This is the lower half of a drone's removable battery case, which slides in from the tail and must lock itself. Measure x from the centre plane, y aft from the rotor centre and z up from the feet. The tunnel is 32.5 mm wide, with rails at z 13.75, and ends at contacts near y -15; the belly's outside is at z 7.2 and is open round x 0 at the tail for a finger. A rib across the floor, y 46 to 47.35 and 14 mm wide, has its top at z 9.7. Inside go a cell of 29 × 48 × 13 mm, centred at y 31, and a 29.2 × 19 mm charging board with its underside at z 16.35, 2 mm holes at x ±11.8, y -10.8, and a USB-C socket facing left at y -2.6. A lid meets it at z 20.75 and stays shut for good. The 46 g battery sees 10 g; about 4 N of finger force should free it. Make 50,000 a year.

A 10 g jolt pulls the battery aft with 4.5 N, and a finger must free it with about the same force. A hook answers both, because the pull does not bend it open. I mould the latch in one with the ABS tray, so there is no spring to buy.

The latch is a tongue 12 mm wide under the floor, 2.1 mm thick at its root and 1.6 mm near the pad. Its barb drops in just ahead of the rib and overlaps it by 1.0 mm in height. With 4 N on the pad, 23 mm from the root, the stress is 92 / 8.8 = 10 MPa, well inside what ABS bears again and again. Two gussets back the root. The gap over the tongue opens towards the tail, so one slide in the mould forms it.

The tray is 32 × 75 mm, with 1.0 mm walls and a 1.3 mm floor. Two pins locate the board, two low ribs hold the cell's ends, and a 0.5 mm step at the rim guides the weld. The front lower edge is chamfered by 1 mm, to find the rails.

The model, in CadQuery:

```python
"""Battery tray."""

import math
import cadquery as cq

HULL_WALL = 1.35
THIN = 1.0
RIB = 1.15
DRAFT = 0.7
TAIL = 56.2
BELLY = 7.2
WAIST = 12.4
WAIST_FLOOR = WAIST + HULL_WALL
PACK_HALF = 16
PACK_Y = (-15, 60)
PACK_Z = (WAIST_FLOOR, 30.45)
PACK_SPLIT = 20.75
PACK_TONGUE = 0.5  # the step along which the case is welded
PACK_FLOOR = 1.3
PACK_CHAMFER = 1
CELL, CELL_Y, CELL_Z = (29, 48, 13), 31, PACK_Z[0] + PACK_FLOOR
LATCH_HALF, LATCH_PAD_HALF, LATCH_ROOT, LATCH_Z, LATCH_THICK, PAD_Y = 6, 8.5, 27.3, 9.9, (2.1, 1.6), 48.9  # frees at about 4 N on the pad
CATCH_Y, CATCH_TOP, CATCH_DEEP, CATCH_PLAY, LATCH_RISER, PAD_THICK = 46, 9.7, 1, 0.25, 51, 1.5
GUSSET_X, GUSSET_LONG, FLOOR_DRAFT = 3.6, 6, 0.3  # the floor over the latch rises 0.3 toward the tail
CHARGE_BOARD, CHARGE_AT, CHARGE_PINS, CHARGE_PIN, CHARGE_REST = (29.2, 19, 1.0), (-4, 16.35), (11.8, -6.8), 1.75, 8.6
USB_Y = 1.4
USB_MOUTH = 9.3


def level(z, x=0, y=0):
    """A horizontal workplane at height z."""
    return cq.Workplane("XY", origin=(x, y, z))


def profile(points, x0, x1):
    """Extrudes a side view of (y, z) points from x0 to x1."""
    return cq.Workplane("YZ", origin=(x0, 0, 0)).polyline(points).close().extrude(x1 - x0)


def near(x, y, z):
    return cq.selectors.NearestToPointSelector((x, y, z))


def pack_plan(z, inset=0.0):
    """The rounded plan of the case at height z, drawn in by inset all round."""
    plan = (
        cq.Sketch()
        .rect(2 * (PACK_HALF - inset), PACK_Y[1] - PACK_Y[0] - 2 * inset)
        .vertices()
        .fillet(1.6 - inset)
    )
    return level(z, y=(PACK_Y[0] + PACK_Y[1]) / 2).placeSketch(plan)


def notch(x0, x1, y0, y1, top, bottom, draft):
    """A rectangular notch that narrows from top to bottom by the draft."""
    narrow = 2 * (top - bottom) * math.tan(math.radians(draft))
    return (
        level(top, (x0 + x1) / 2, (y0 + y1) / 2)
        .rect(x1 - x0, y1 - y0)
        .workplane(offset=bottom - top)
        .rect(x1 - x0 - narrow, y1 - y0 - narrow)
        .loft(ruled=True)
    )


under, board_z, barb, heel = PACK_Z[0], CHARGE_AT[1], CATCH_TOP - CATCH_DEEP, LATCH_ROOT + LATCH_THICK[0]

arm = (
    profile(
        [
            (LATCH_ROOT - 0.1, under + 0.5),
            (LATCH_ROOT, LATCH_Z),
            (CATCH_Y - 3.4, LATCH_Z),
            (CATCH_Y - 1.2, barb),
            (CATCH_Y - CATCH_PLAY, barb),
            (CATCH_Y - CATCH_PLAY, LATCH_Z),
            (LATCH_RISER, LATCH_Z),
            (LATCH_RISER, LATCH_Z + LATCH_THICK[1]),
            (heel, LATCH_Z + LATCH_THICK[0]),
            (heel, under + 0.5),
        ],
        -LATCH_HALF,
        LATCH_HALF,
    )
    .edges(near(0, LATCH_ROOT, LATCH_Z)).fillet(1.2)
    .edges(near(0, LATCH_RISER, LATCH_Z + LATCH_THICK[1])).fillet(0.8)
    .edges(near(0, heel, LATCH_Z + LATCH_THICK[0])).fillet(0.6)
)
gusset = profile(
    [(LATCH_ROOT - GUSSET_LONG, under + 0.3), (LATCH_ROOT + 0.8, LATCH_Z + 0.3), (LATCH_ROOT + 0.8, under + 0.3)],
    GUSSET_X,
    GUSSET_X + RIB,
)

latch_pad = (
    level(BELLY)
    .polyline(
        [
            (0, PAD_Y - 1.3),
            (7.4, PAD_Y + 3.2),
            (LATCH_PAD_HALF, PAD_Y + 3.2),
            (LATCH_PAD_HALF, TAIL),
            (-LATCH_PAD_HALF, TAIL),
            (-LATCH_PAD_HALF, PAD_Y + 3.2),
            (-7.4, PAD_Y + 3.2),
        ]
    )
    .close()
    .extrude(LATCH_Z - BELLY)
    .edges(near(0, PAD_Y - 1.3, (BELLY + LATCH_Z) / 2))
    .fillet(7.5)
)
pad_top = profile(
    [
        (LATCH_RISER, BELLY + PAD_THICK + 0.05),
        (TAIL + 1, BELLY + PAD_THICK - 0.05),
        (TAIL + 1, under),
        (LATCH_RISER, under),
    ],
    -20,
    20,
)
latch = latch_pad.cut(pad_top).union(arm).union(gusset).union(gusset.mirror("YZ"))
for k, wide in enumerate((7.5, 9.5, 10)):
    latch = latch.cut(level(BELLY, y=PAD_Y + 1.7 + 1.8 * k).rect(wide, 0.9).extrude(0.5))
latch = latch.cut(level(BELLY, y=PAD_Y + 2.2).pushPoints([(6, 0), (-6, 0)]).rect(0.6, 4.4).extrude(0.4))

# The plan of the gap between the latch and the floor, which is open toward the tail.
over_latch = (
    level(under - 1)
    .polyline(
        [
            (LATCH_HALF, heel),
            (LATCH_HALF, LATCH_RISER),
            (LATCH_PAD_HALF, LATCH_RISER),
            (LATCH_PAD_HALF, PACK_Y[1] + 20),
            (-LATCH_PAD_HALF, PACK_Y[1] + 20),
            (-LATCH_PAD_HALF, LATCH_RISER),
            (-LATCH_HALF, LATCH_RISER),
            (-LATCH_HALF, heel),
        ]
    )
    .close()
    .extrude(CELL_Z - under + 1)
)
relief = profile(
    [(heel, under - 1), (PACK_Y[1] + 1, under - 1), (PACK_Y[1] + 1, under + FLOOR_DRAFT), (heel, under)],
    -20,
    20,
).intersect(over_latch)

rim = PACK_SPLIT + PACK_TONGUE
front_chamfer = profile(
    [
        (PACK_Y[0] - 1, under + PACK_CHAMFER + 1),
        (PACK_Y[0] - 1, under - 1),
        (PACK_Y[0] + PACK_CHAMFER + 1, under - 1),
    ],
    -20,
    20,
)
tray = (
    pack_plan(PACK_SPLIT).extrude(under - PACK_SPLIT, taper=DRAFT)
    .union(pack_plan(PACK_SPLIT, THIN / 2).extrude(PACK_TONGUE, taper=3))
    .cut(pack_plan(rim, THIN).extrude(CELL_Z - rim, taper=DRAFT))
    .cut(front_chamfer)
    .cut(relief)
    .union(latch)
)

# Notches in the case for the contacts and the charging socket.
notch_z = board_z + CHARGE_BOARD[2] - 0.1
usb_y = CHARGE_AT[0] + USB_Y
tray = tray.cut(notch(-4.4, 4.4, PACK_Y[0] - 2, PACK_Y[0] + 1.3, rim, notch_z, 1)).cut(
    notch(PACK_HALF - 1.3, PACK_HALF + 2, usb_y - USB_MOUTH / 2, usb_y + USB_MOUTH / 2, rim, notch_z, 1)
)

charge_pins = [(side * CHARGE_PINS[0], CHARGE_AT[0] + CHARGE_PINS[1]) for side in (1, -1)]
charge_rests = [(side * (CHARGE_PINS[0] + 1.4), CHARGE_AT[0] + CHARGE_REST) for side in (1, -1)]
cell_ribs = [(0, CELL_Y + end * (CELL[1] / 2 + 0.7)) for end in (1, -1)]
post = board_z - CELL_Z + 0.1
tray = (
    tray.union(level(CELL_Z - 0.1).pushPoints(charge_pins).circle(3.2 / 2).extrude(post))
    .union(level(CELL_Z - 0.1).pushPoints(charge_rests).circle(1.6 / 2).extrude(post))
    .union(level(board_z).pushPoints(charge_pins).circle(CHARGE_PIN / 2).extrude(2, taper=1))
    .union(level(CELL_Z - 0.1).pushPoints(cell_ribs).rect(2 * PACK_HALF - 1.2, RIB).extrude(2.4))
)

result = tray
```
